This is the fixed half of the fold in a quadcopter's arm. The other half swings 90 degrees down and is locked by a nut.

Datum: the joint face and the arm's axis.
- Two clamps, 26 mm bore and 10 mm wide, are centred 78.5 and 112.5 mm behind the face. An M3 key screw enters from below at 78.5 mm.
- All that lies more than 18 mm behind the face must pass a 26.8 mm hole.
- Lock nut: M32 × 1.5, its thread 7 to 17 mm behind the face. It pulls with 600 N.
- Hinge pin: 4 × 18 mm, across the arm, 6 mm behind and 9.5 mm below.
- Mating tongue: 8.6 mm wide, with 1.2 mm of washers each side. Folded, its stop lies 11 mm behind the face and its flange 15.5 mm below the axis.
- Two 3.5 mm leads and one 2 mm lead pass through; a 21 mm rubber gland holds them at the rear.
- Load: 106 N of lift, 242.5 mm ahead of the face.
- 800 a year.

Lift bends the stub by 34 N m at the outer clamp. A 7075-T6 stub of 25.96 mm with a 21 mm bore sees 35 MPa there, and about three times that at the key hole's edge, well under yield.

The part is turned from bar, so stub, thread and joint face share one axis. It is 118.5 mm long, which carries it just past the inner clamp. The bore takes the gland and narrows to 11 mm in the head, leaving metal under the thread. A plain 30 mm nose ahead of the thread guides the nut on.

The fork is milled below the axis, 11 mm wide for tongue and washers and 11 mm deep, so its floor is the fold's stop. The head's underside is cut flat 15.3 mm below the axis and rounded at the front, which clears the folded half by 0.2 mm. The pin's hole is reamed to 4.03 mm for a bonded slip fit.

CAD program (CadQuery, mm):

```python
"""Hinge root. The fixed half of the fold: a hollow stub with the lock nut's thread, and a fork below the axis."""

import math
import cadquery as cq

M3_CLEAR = 3.2
EDGE = 0.3  # lead-in chamfers
CLAMP_R = (70, 104)
TUBE_D = 26
SPLIT_R = 182.5
FIT = 0.04
ROOT_L, ROOT_BORE, ROOT_BORE_END, WIRE_BORE = 118.5, 21, -19, 11
LOCK_D = 32
HEAD_L = 17.5
NOSE_L = 8.5
FACE_D = 30
PIN_D = 4
PIN_L = 18
PIN_X = -6
PIN_Z = -9.5
PIN_FIT = 0.03
FORK_W, FORK_DEPTH, FORK_RELIEF, PIN_SPOT = WIRE_BORE, 11, 6, 6


def drill_point(diameter, angle=140):
    return diameter / 2 / math.tan(math.radians(angle / 2))


STUB_R = (TUBE_D - FIT) / 2
ROOT_OUTSIDE = [(-ROOT_L, STUB_R - 0.5), (-ROOT_L + 0.5, STUB_R), (-HEAD_L, STUB_R), (-HEAD_L, FACE_D / 2), (-HEAD_L + 1, LOCK_D / 2),
                (-NOSE_L - 1, LOCK_D / 2), (-NOSE_L, FACE_D / 2), (-EDGE, FACE_D / 2), (0, FACE_D / 2 - EDGE)]
ROOT_FLAT = PIN_Z + PIN_X + 0.2  # clears the folded half

bore = [(0, WIRE_BORE / 2), (ROOT_BORE_END + drill_point(ROOT_BORE - WIRE_BORE), WIRE_BORE / 2),
        (ROOT_BORE_END, ROOT_BORE / 2), (-ROOT_L, ROOT_BORE / 2)]
root = cq.Workplane("XY").polyline(ROOT_OUTSIDE + bore).close().revolve(360, (0, 0, 0), (1, 0, 0))

fork = (
    cq.Workplane("XY")
    .box(FORK_DEPTH, FORK_W, LOCK_D, centered=(False, True, False))
    .translate((-FORK_DEPTH, 0, -LOCK_D))
)
relief = (
    cq.Workplane("XZ")
    .moveTo(-HEAD_L - 1, ROOT_FLAT)
    .lineTo(-FORK_RELIEF, ROOT_FLAT)
    .tangentArcPoint((0, ROOT_FLAT + FORK_RELIEF), relative=False)
    .lineTo(HEAD_L + 1, ROOT_FLAT + FORK_RELIEF)
    .lineTo(HEAD_L + 1, -LOCK_D)
    .lineTo(-HEAD_L - 1, -LOCK_D)
    .close()
    .extrude(LOCK_D, both=True)
)
pin_hole = (
    cq.Workplane("XZ", origin=(PIN_X, 0, PIN_Z))
    .circle((PIN_D + PIN_FIT) / 2)
    .extrude(LOCK_D / 2, both=True)
)
pin_spot = cq.Workplane("XZ", origin=(PIN_X, PIN_L / 2, PIN_Z)).circle(PIN_SPOT / 2).extrude(-LOCK_D)
clamp_hole = cq.Workplane("XY", origin=(CLAMP_R[1] - SPLIT_R, 0, 0)).circle(M3_CLEAR / 2).extrude(-TUBE_D)

result = root.cut(fork).cut(relief).cut(pin_hole).cut(pin_spot).cut(clamp_hole)
```
